A zoom camera tilts inside a robot's head, from 35° below level to straight up, and looks out through this window. Datum is the camera's pivot. Camera and hood sweep a radius of 112 mm, and the head's height allows 126. The lens's pupil is 27 mm across, and the picture must stay equally sharp at every tilt. The window closes an opening in the head and lies in a rebate round it, which reaches 95.3 mm to each side and is bounded below by a plane 19.7 mm in front of the pivot, square to a line 25° above level. The rebate is 3.1 mm deep, and its ledge reaches 6 mm in behind the window's edge. The window must lie flush with the skin, which at 95 mm to the side is 106 mm from the tilt axis. The mechanism behind should not show. Rain, dust, sun and knocks reach it. Yearly need: 20.

A curved window bends the view unless its surfaces are centred on the point about which the camera turns. So the middle is a true sphere: 126 mm radius outside and 123 inside, both about the pivot. This band is 38 mm wide, enough for the 27 mm pupil. What little lens power is left is the same at every tilt, and the camera can focus it away. Beyond the band the surface runs out in flatter arcs to meet the head's skin.

Inside, 11 mm stay free round the sweeping hood.

The material is smoked polycarbonate, which takes knocks and hides the mechanism. Bare, it yellows and turns brittle in the sun, so after polishing it gets a clear hard coat that blocks ultraviolet. For 20 a year it is vacuum formed over a polished plug, trimmed and polished. The edge lies 20 mm in front of the pivot, so the part is less than half a ball and lifts off the plug. It is 3 mm thick when finished. Sheet thins as it is drawn, so sharpness through formed pieces is to be tested. It is bonded in, with no holes to leak.

The model, in build123d:

```python
"""Visor. A cap of the head's egg; z is the way it faces. Both its faces are concentric spheres over 38 of width, where the camera's pupil is 27 across."""

from functools import cache
from build123d import *

HEAD_R = 126
CROWN, FLANKS = 9, [(450, 9), (156, 36)]  # the head is a true sphere for so many degrees to each side; radius and angle of the arcs from there to each ear
VISOR_HALF = 95
VISOR_CHORD = 20
VISOR_T = 3
EAR_X = 158
SIDES = (1, -1)


def block(x, y, z, mode=Mode.ADD):
    """A box between two x, two y and two z, in the part being built."""
    with Locations((sum(x) / 2, sum(y) / 2, sum(z) / 2)):
        return Box(abs(x[1] - x[0]), abs(y[1] - y[0]), abs(z[1] - z[0]), mode=mode)


@cache
def egg(inset=0):
    """The head's ball, drawn out along the line through the ears. Its middle band, which the camera looks through at every tilt, is a sphere about the camera's pivot."""
    with BuildPart() as body:
        with BuildSketch():
            with BuildLine():
                crown, ends = CenterArc((0, 0), HEAD_R - inset, 90 - CROWN, 2 * CROWN), []
                for s, end in zip(SIDES, (0, 1)):
                    spot, way = crown @ end, crown % end * -s
                    for radius, angle in FLANKS:
                        arc = JernArc(spot, way, radius - inset, -s * angle)
                        spot, way = arc @ 1, arc % 1
                    ends.append(spot)
                Polyline(ends[0], (ends[0].X, 0), (ends[1].X, 0), ends[1])
            make_face()
            Rectangle(2 * (EAR_X - inset), 4 * HEAD_R, mode=Mode.INTERSECT)
        revolve(axis=Axis.X)
    return body.part


with BuildPart() as visor:
    add(egg())
    add(egg(VISOR_T), mode=Mode.SUBTRACT)
    block((-VISOR_HALF, VISOR_HALF), (-2 * HEAD_R, 2 * HEAD_R), (VISOR_CHORD, 2 * HEAD_R), Mode.INTERSECT)

result = visor.part
```
